- Ties the two uprights of a wardrobe together at the top rear and gives the back panel something to be nailed to.
- Uprights: inner faces 782 apart. Datum: y back from their front edges, z up from the floor.
- At each end a cam bolt stands out at y 461, z 1,654, and an 8 mm dowel, 20 long, at y 461, z 1,590. The cam is 15 x 12, centred 34 from the upright, with the bolt axis 8 from its outer face.
- The wardrobe's top closes the space at z 1,682.
- The back panel is 6 thick, front face at y 475. Its nails are 25 long overall, with 0.6 mm heads.
- Hangers swing back to y 420.
- A child hanging on a door that is barely open pulls one upright inwards with up to 80 N near this height.
- One per wardrobe, 4,000 a year.

The thickness follows from the fittings. The cam's face must lie 8 in front of the bolt axis, at y 453, and the back panel starts at y 475, so the rail is 22 thick. That also suits the nails: 24.4 under the head less 6 of panel puts 18.4 into the rail and leaves 3.6 in front of the points. A 16 board would let them through.

It is MDF, routed, end-bored and painted, 782 long and set on edge. At 120 high it fills the space from z 1,562 to the top and keeps 24 mm of board beyond the 8 mm bores for the bolt and the dowel. Those sit 64 apart, so the end joint resists twisting. The cam pockets open to the front, where a screwdriver reaches them before the top goes on. The front face stays 33 behind the hangers.

CAD program (CadQuery, mm):

```python
"""Cross rail, lying with its front face up.

x runs from its middle, y up the wardrobe from the brief's z 1,622, and z forward from the brief's y 453.
"""

import cadquery as cq

WIDTH = 850
BOARD = 16
THICK = 22  # bottom and cross rail
OVERHANG_END = 18
HALF = WIDTH / 2 - OVERHANG_END - BOARD  # half the inside width
CROSS_H = 120  # rear cross rail under the top
SYSTEM = 32
CAM_D = 15
CAM_H = 12
CAM_B = 34
DOWEL_D, DOWEL_L, DOWEL_IN = 8, 30, 10
CAM_POCKET = (CAM_D, CAM_H + 0.5)
BOLT_BORE = (8, 30)
DOWEL_BORE = (DOWEL_D, DOWEL_L - DOWEL_IN)
HANDS = (-1, 1)  # left, right

rail = (
    cq.Workplane("XY", origin=(0, 0, -THICK))
    .box(2 * HALF, CROSS_H, THICK, centered=(True, True, False))
    .faces(">Z")
    .workplane(origin=(0, 0, 0))
    .pushPoints([(k * (HALF - CAM_B), SYSTEM) for k in HANDS])
    .hole(*CAM_POCKET)
)

for k in HANDS:
    for (d, depth), y in ((BOLT_BORE, SYSTEM), (DOWEL_BORE, -SYSTEM)):
        bore = cq.Workplane("YZ", origin=(k * HALF, y, -BOARD / 2)).circle(d / 2).extrude(-k * depth)
        rail = rail.cut(bore)

result = rail
```
